Two rails, one above the other, join the left legs of a welded table and carry a control cabinet on their outer side; four are needed a year. The legs are 50 mm square and stand 420 mm apart, face to face. The cabinet weighs 42 kg when filled, with its centre of mass about 100 mm outside the rail, and is held to each rail by two M10 screws, 70 and 350 mm behind the front leg's rear face and at the rail's mid-height. Assume that one rail may carry all the weight. The frame is powder coated and baked after welding.

A 420 mm length of 50 x 50 x 3 tube in S235 fits between the legs and matches their width for welding. With the whole 412 N on one rail, each screw brings 206 N at 70 mm from an end. That is 14 N m, or about 2 MPa in bending. The overhang twists the tube with 412 x 0.125 = 52 N m, at most about 4 MPa in shear.

The screws are the real problem, since an M10 tightened on a hollow tube would crush its walls. Two 18 mm holes therefore run through both side walls, 140 mm either side of the middle. Each takes a threaded bush that is welded in. The screw pulls the cabinet against the bush's outer end, so the clamping force stays between head and thread and spares the walls.

Welding closes both ends, so a 4 mm hole in the underside lets hot air out during welding and baking. All holes are drilled in a jig.

The part in build123d (millimetres):

```python
"""Cabinet rail. The origin is its middle, and y points to the rear; CABINET_SCREW_Y counts from the front leg's front face, 50 ahead of the rail's end."""

from functools import cache
from build123d import *

RIGHT = (1, 0, 0)
LEFT = (-1, 0, 0)
REAR = (0, 1, 0)
UP = (0, 0, 1)
DOWN = (0, 0, -1)
TUBE, TUBE_WALL, TUBE_R = 50, 3, 4
FRAME_D = 520
CROSS_RAIL_L = FRAME_D - 2 * TUBE
VENT_D = 4
BUSH_HOLE = 18
CABINET_SCREW_Y = (120, 400)


def on(x, y, z, up=UP, across=None):
    """A place whose z axis points along up."""
    return Location(Plane((x, y, z), x_dir=across or (REAR if up[0] else RIGHT), z_dir=up))


@cache
def turned(*profile):
    """A solid of revolution about z from (radius, z) corners."""
    with BuildPart() as body:
        with BuildSketch(Plane.XZ):
            Polygon(*profile, align=None)
        revolve(axis=Axis.Z)
    return body.part


def sink(places, *profile):
    with Locations(*places):
        add(turned((0, 0), *profile), mode=Mode.SUBTRACT)


def drilled(places, d, depth):
    sink(places, (d / 2, 0), (d / 2, -depth), (0, -depth))


def square_tube(plane, side, length):
    with BuildSketch() as section:
        RectangleRounded(side, side, TUBE_R)
        RectangleRounded(side - 2 * TUBE_WALL, side - 2 * TUBE_WALL, TUBE_R - TUBE_WALL, mode=Mode.SUBTRACT)
    extrude(plane * section.sketch, amount=length / 2, both=True)


def make_cross_rail():
    with BuildPart() as rail:
        square_tube(Plane.XZ, TUBE, CROSS_RAIL_L)
        drilled([on(0, 0, -TUBE / 2, DOWN)], VENT_D, TUBE_WALL)
    return rail.part


with BuildPart() as rail:
    add(make_cross_rail())
    drilled([on(-TUBE / 2, y - FRAME_D / 2, 0, LEFT) for y in CABINET_SCREW_Y], BUSH_HOLE, TUBE)

result = rail.part
```
